- This part closes the top of a drop-out fuse tube, clamps the fuse link's button and is the tube's upper contact: 200 A, outdoors.
- Heights run up the tube's axis from the button's outer face. The button is 19 mm across.
- Tube head: end face at 14 mm, 30 mm across. Its well is threaded M22 × 1.5 down to 0.5 mm, then bored 20.5 mm.
- Upper seat: a conical socket in a sprung copper leaf, rim 22 mm across at 45 mm, walls at 45°. A 9 mm screw head inside it comes down to 48.5 mm. The leaf presses with 65 N.
- Side contacts: two sprung blades from 17 to 37 mm, which should be spread to 27 mm apart.
- When the link melts, the tube sinks about 22 mm and then swings out sideways; pulled open by hand with a whole link, it swings out without sinking. The blades' grip must ease early in that sink.
- A fault may push the top sideways with an estimated 135 N.
- Crews change the link on the ground with hand tools.
- Yearly need: 3,000.

Everything here is round about one axis except the grip for a tool, so the cap is turned from brass bar and two flats are milled. Brass carries the current and cuts cleanly; the contact faces are silvered.

The spigot stands on the button, and the collar stops 0.5 mm above the tube head. Tightening therefore clamps the link before the collar can reach the head.

The nose is a dome of 16 mm radius that enters the socket 3 mm and bears on its rim. Its tip is cut flat, 13 mm across, at 48 mm. A full dome would stand 1.4 mm higher and strike the screw head, which is only 0.5 mm away.

A 27 mm collar spreads the blades but overlaps them by only 7.5 mm, so it leaves them early in the sink. The nose above it is 23 mm.

The 19 mm spanner flats lie between collar and dome, clear of both contact faces. A 13 mm bore, 38 mm deep, saves 43 g. At the thread relief a fault gives 135 N × 33 mm / 580 mm³ = 8 MPa.

The part in CadQuery (millimetres):

```python
"""Cap. Stands on the link's button, at z = 0."""

from math import sqrt
import cadquery as cq

HALF = 350  # insulator, middle to end face
LEAF_FACE = -16
SOCKET_D, SOCKET_H = 13, 4.5  # holds the cap with 60 N against 11 of wind and weight
JAW_GAP = 27  # grips the cap's collar with 12 N a side, and keeps contact for the first 20 of its way out sideways when pulled open by hand
HEAD_L = 20
NECK_X = -283  # groove between the upper ferrule's head and its socket
CAP_D = 23
DOME_R = 16
CAP_THREAD = 22
CAP_FLAT, CAP_NOSE, CAP_RELIEF, CAP_CORE, SPIGOT_L, CAP_BORE, CAP_HOLLOW = 13, 5, 3, 19.5, 14.5, 13, 38
COLLAR_L = 10  # leaves the jaw as the tube begins to sink
SPANNER, SPANNER_W, SPANNER_Z = 19, 12, 29  # flats of the cap
WELL_DEPTH = 16
BUTTON_T = 2
BUTTON_X = NECK_X - HEAD_L + WELL_DEPTH
LATCH_R = SOCKET_D / 2 + SOCKET_H
DOME_H, LATCH_H = (sqrt(DOME_R**2 - (CAP_FLAT / 2) ** 2) - sqrt(DOME_R**2 - r**2) for r in (CAP_D / 2, LATCH_R))
CAP_TIP = BUTTON_X - BUTTON_T + HALF + LEAF_FACE + LATCH_H  # the dome lies in the socket's rim

core_r, thread_r, collar_r, r = CAP_CORE / 2, CAP_THREAD / 2, JAW_GAP / 2, CAP_D / 2
lead, relief, collar = thread_r - core_r, SPIGOT_L - CAP_RELIEF, SPIGOT_L + COLLAR_L
cap = (
    cq.Workplane("XZ")
    .moveTo(0, 0)
    .lineTo(core_r, 0)
    .lineTo(core_r, CAP_NOSE - lead)
    .lineTo(thread_r, CAP_NOSE)
    .lineTo(thread_r, relief)
    .lineTo(core_r, relief)
    .lineTo(core_r, SPIGOT_L)
    .lineTo(collar_r, SPIGOT_L)
    .lineTo(collar_r, collar)
    .lineTo(r, collar + collar_r - r)
    .lineTo(r, CAP_TIP - DOME_H)
    .threePointArc((LATCH_R, CAP_TIP - LATCH_H), (CAP_FLAT / 2, CAP_TIP))
    .lineTo(0, CAP_TIP)
    .close()
    .revolve(360, (0, 0, 0), (0, 1, 0))
)
bore = cq.Workplane("XY").circle(CAP_BORE / 2).extrude(CAP_HOLLOW)
flats = (
    cq.Workplane("XY", origin=(0, 0, SPANNER_Z))
    .rarray(1, SPANNER + CAP_D, 1, 2)
    .rect(CAP_D, CAP_D)
    .extrude(SPANNER_W)
)

result = cap.cut(bore).cut(flats)
```
